Please design the post that ends the travel of two levers in a wheelchair arm support. It stands square on the inside of a 4 mm aluminium side plate, 33 mm below the levers' common axle. An M5 countersunk screw, 10 mm long, comes through the plate from outside.

Measured from the plate's inner face, one lever strikes between 7 and 12 mm, the other between 13 and 34 mm. The second is the hard case: 1.2 kN sideways, centred 23 mm up. Both strike a polyurethane tube, 12 mm outside, 7.6 mm bore and 29 mm long, which your post carries and must keep in place without glue. Keep everything under 40 mm from the plate. The place is dry but not sealed. Yearly need: 200.

It is a short cantilever with a hole up its root, and that root decides the material. The shank is 8 mm, so the 7.6 mm tube stretches on and grips.

The M5 thread runs 8 mm deep, past the 6.5 mm foot, so the shank's root is a ring of 8 over 5 mm with a modulus of 42.6 mm³. The load acts 16.5 mm above it: 1200 × 16.5/42.6 = 465 MPa. Mild steel would bend; quenched and tempered 42CrMo4 yields at about 700 MPa.

The foot is 18 mm across. It spreads the tilting moment of 1200 × 23 = 27.6 N m, so the screw sees about 3.1 kN over the 9 mm radius. At 6.5 mm high it stays 0.5 mm below the first lever and seats the tube across both striking zones.

The post is turned, 35.5 mm long, with a chamfered tip to start the tube, then blacked.

The part in CadQuery (millimetres):

```python
"""Stop post."""

import cadquery as cq

LEAD = 0.4  # lead-in chamfer of seats and shaft ends
PITCH = {3: 0.5, 4: 0.7, 5: 0.8, 6: 1, 8: 1.25}
POST_D = 8
POST_FOOT = (18, 6.5)
BUFFER_L = 29


def tapped(m, depth):
    core = round(m - PITCH[m] + 0.01, 1)
    thread = cq.Workplane("XY").circle(m / 2).extrude(depth)
    drill = cq.Workplane("XY").circle(core / 2).extrude(depth + 3 * PITCH[m])
    return thread.union(drill)


def stop_post_profile():
    r, (foot, high) = POST_D / 2, POST_FOOT
    top = high + BUFFER_L
    return [(0, 0), (foot / 2, 0), (foot / 2, high), (r, high), (r, top - LEAD), (r - LEAD, top), (0, top)]


post = (
    cq.Workplane("XZ")
    .polyline(stop_post_profile())
    .close()
    .revolve(360, (0, 0, 0), (0, 1, 0))
    .cut(tapped(5, 8))
)

result = post
```
